We need a cover for the battery bay of a small robot car. It also serves as the load platform: 0.3 kg on a flat area of at least 70 x 60 mm. Learners open it without tools and must not be able to lose it.

Measure from the deck's centre, tail toward +Y. The bay is 64 mm wide and runs from y = 47 out through the tail, which is an arc of 200 mm radius with its crown at y = 127. Finger cut-outs widen the bay to x = ±41.5 at y = 85.5.

Two M3 thumb screws with 12 mm heads stand at (±51, 100) and may be slackened but not removed. Battery wires rise at y = 41.8 to 43.2 near the middle, and the controller's USB socket ends at y = 40.5, so keep clear of both. The rear wheels rise 15 mm above the deck outside x = ±54.5 and reach back to y = 85 at the lid's height; the lid must miss them too, also while it opens.

The cells below should stay visible. No moulds, please; we build 1,000 cars a year.

The thumb screws stay in, so the lid turns on one of them. It has a round 3.4 mm hole at (51, 100). At the other screw it has a slot curved about that hole at 102 mm radius and open toward the front. With both screws slack, the lid swings out over the tail and stays on the car. Turned by 120 degrees it frees all three cells, and its ear still misses the rear tyre by about 1 mm.

The far screw must not catch the lid's side on the way. Both sides are therefore trimmed to arcs of 100.3 mm about the opposite screw, which just miss the 3 mm shank. The lid is 90 mm wide at most, with ears out to 116 mm for the screws.

Its front edge is at y = 44.5: it laps the deck by 2.5 mm and stays behind the wires. A flat area of 70 x 75 mm remains.

Clear 3 mm acrylic, laser-cut, shows the cells and needs no tool. Over the 64 mm bay, 3 N gives 48 N mm, about 0.4 MPa across the lid's length.

CAD program (FreeCAD, mm):

```python
"""Cell lid. Covers the cells and carries the payload. With both thumb screws slackened it swings out over the tail on the left one"""

import math
import FreeCAD as App
import Part
from FreeCAD import Vector

SHEET = 3
M3_HOLE = 3.4
NOSE_Y, NOSE_R, NOSE_BLEND_X = 127, 200, 50
TIP_X, TIP_Y = 75, 98
CORNER_PILLAR = (51, 100)
LID_W, LID_Y, LID_EARS_W, LID_EARS_Y = 90, 44.5, 116, 95


def plate(edges):
    return Part.Face(Part.Wire(edges)).extrude(Vector(0, 0, SHEET))


def centred_box(width, low_y):
    return Part.makeBox(width, 2 * (NOSE_Y - low_y), SHEET, Vector(-width / 2, low_y, 0))


def flipped(point):
    return Vector(-point.x, point.y, point.z)


def deck_nose():
    blend = math.asin(NOSE_BLEND_X / NOSE_R)
    blend_point = Vector(NOSE_BLEND_X, NOSE_Y - NOSE_R * (1 - math.cos(blend)), 0)
    tip = Vector(TIP_X, TIP_Y, 0)

    # the shoulder arc leaves the nose arc tangentially and ends at the tip
    inward = Vector(-math.sin(blend), -math.cos(blend), 0)
    chord = tip - blend_point
    radius = chord.dot(chord) / (2 * chord.dot(inward))
    centre = blend_point + inward * radius
    to_middle = (blend_point + tip) * 0.5 - centre
    middle = centre + to_middle * (radius / to_middle.Length)

    return plate([
        Part.Arc(flipped(blend_point), Vector(0, NOSE_Y, 0), blend_point).toShape(),
        Part.Arc(blend_point, middle, tip).toShape(),
        Part.LineSegment(tip, Vector(TIP_X, 0, 0)).toShape(),
        Part.LineSegment(Vector(TIP_X, 0, 0), Vector(-TIP_X, 0, 0)).toShape(),
        Part.LineSegment(Vector(-TIP_X, 0, 0), flipped(tip)).toShape(),
        Part.Arc(flipped(tip), flipped(middle), flipped(blend_point)).toShape(),
    ])


def swing_slot():
    x, y = CORNER_PILLAR
    inner = 2 * x - M3_HOLE / 2
    outer = 2 * x + M3_HOLE / 2

    def swung(radius, degrees):
        angle = math.radians(degrees)
        return Vector(x + radius * math.cos(angle), y + radius * math.sin(angle), 0)

    # round at the screw, open through the lower edge of the ear
    return plate([
        Part.Arc(swung(outer, 180), swung(outer, 182.5), swung(outer, 185)).toShape(),
        Part.LineSegment(swung(outer, 185), swung(inner, 185)).toShape(),
        Part.Arc(swung(inner, 185), swung(inner, 182.5), swung(inner, 180)).toShape(),
        Part.Arc(swung(inner, 180), Vector(-x, y + M3_HOLE / 2, 0), swung(outer, 180)).toShape(),
    ])


lid = centred_box(LID_W, LID_Y)
for side in (1, -1):  # its sides swing past the other screw
    pivot = Vector(side * CORNER_PILLAR[0], CORNER_PILLAR[1], 0)
    lid = lid.common(Part.makeCylinder(2 * CORNER_PILLAR[0] - M3_HOLE / 2, SHEET, pivot))
lid = lid.fuse(centred_box(LID_EARS_W, LID_EARS_Y)).removeSplitter()
lid = lid.common(deck_nose()).removeSplitter()

# upright edges at the outer sides of the ears and at the lower end
corners = [
    e for e in lid.Edges
    if abs(e.CenterOfMass.z - SHEET / 2) < 0.01
    and (abs(e.CenterOfMass.x) > LID_EARS_W / 2 - 0.01 or e.CenterOfMass.y < LID_Y + 0.01)
]
lid = lid.makeFillet(2, corners)

lid = lid.cut(Part.makeCylinder(M3_HOLE / 2, SHEET, Vector(*CORNER_PILLAR, 0)))
lid = lid.cut(swing_slot())

result = lid
Part.show(result)
```
